A cooler's lid turns on two of these, one on each side of its back edge. Measured along the axis from the middle of one hinge, three fixed ears 32 mm wide are centred at 0 and ±101 mm, and two lid knuckles 66 mm wide at ±50.5 mm. All five have plastic-lined bores of 10.4 mm, and plugs close the row at ±113 mm. The part has to slide in by hand from one end and lie free. Someone leaning on a corner of the open lid can press each knuckle across it with 1,050 N. It lives in salt spray and can't be reached once the plugs are in; we need 8,000 a year.

The bores leave room for a 10 mm rod with 0.4 mm of play, so the question is whether 10 mm is strong enough. Take each knuckle's load as spread over its width and the ears as supports at their centres. Half the load, 525 N, then acts on an arm of 50.5 − 16.5 = 34 mm, or 17,850 Nmm. On a 10 mm section that is 182 MPa, just under the 205 MPa or so at which annealed 304 stainless yields. An 8 mm rod would see 355 MPa and bend.

304 also needs no coating that the liners could rub off, though salt water trapped round it may pit it in time. The pin is cut from stock rod to 224.6 mm, which leaves 1.4 mm between the plugs, so it never jams endways. A 0.8 mm chamfer at each end leads it through five bores in a row. It needs no head or groove, because the plugs keep it in.

The model, in OpenSCAD:

```openscad
// Hinge pin.

$fn = 96;

KNUCKLE_W = 66;
EAR_W = 32;
PLAY = 1.5;
HINGE_D = 10;
PIN_CHAMFER = 0.8;
STOPPER_L = 4;
END_PLAY = 0.7;
EAR_PITCH = KNUCKLE_W + EAR_W + 2 * PLAY;
HINGE_W = 2 * EAR_PITCH + EAR_W;
HINGE_L = HINGE_W - 2 * (STOPPER_L + END_PLAY);

module hinge_pin() {
    r = HINGE_D / 2;
    h = HINGE_L / 2;
    rotate_extrude()
        polygon([
            [0, -h],
            [r - PIN_CHAMFER, -h],
            [r, -h + PIN_CHAMFER],
            [r, h - PIN_CHAMFER],
            [r - PIN_CHAMFER, h],
            [0, h]
        ]);
}

hinge_pin();
```
